- Joins one leg of a life-size outdoor dinosaur figure to the frame that lies in the lawn under it.
- Datum: the middle of the foot, on top of the frame's rail. The rail is a steel tube 60 mm wide that runs straight on to both sides.
- On top sits the leg's foot flange, 150 mm square, with four 13.5 mm holes on a 110 mm square. The leg must come off again.
- The leg is a hollow post. Rain that gets into it leaves through a 44 mm hole in the middle of the flange, and has to get past the rail.
- Load: 1.4 kN down, and 240 N m that tips the leg sideways across the rail.
- The foot's hide leaves a space 156 mm square.
- It lies in wet turf all year.
- 48 a year.

The plate matches the flange above it: 150 mm square with four 13.5 mm holes for M12 on 110 mm. The holes lie 55 mm from the middle and the rail ends at 30, so a washer and nut fit beside the rail.

Water is the real question, because the rail closes the flange's hole from below. I cut a slot 90 x 20 mm across the rail. Water runs along it between flange and rail, and drops out where it passes the rail by 15 mm on each side.

The 240 N m pulls on two bolts with 1.1 kN each, 25 mm outside the rail. That bends the plate with 55 N m over 130 mm of width beside the slot, or 25 MPa at 10 mm thick. S235 is ample. It is laser-cut, welded to the rail, and hot-dip galvanised with the whole frame.

CAD program (OpenSCAD, mm):

```openscad
// Base plate. Its slot lets water out of the post on both sides of the rail.

$fn = 96;

M12_CLEAR = 13.5;
FOOT = 150;
FOOT_THICK = 10;
FOOT_BOLTS = 110;
FOOT_DRAIN = [90, 20];
FOOT_CORNER = 10;

module opening() {
    hull()
        for (side = [-1, 1])
            translate([0, side * (FOOT_DRAIN[0] - FOOT_DRAIN[1]) / 2])
                circle(d = FOOT_DRAIN[1]);
}

module plate() {
    linear_extrude(FOOT_THICK)
        difference() {
            offset(r = FOOT_CORNER)
                square(FOOT - 2 * FOOT_CORNER, center = true);
            opening();
            for (x = [-1, 1], y = [-1, 1])
                translate([x, y] * FOOT_BOLTS / 2)
                    circle(d = M12_CLEAR);
        }
}

plate();
```
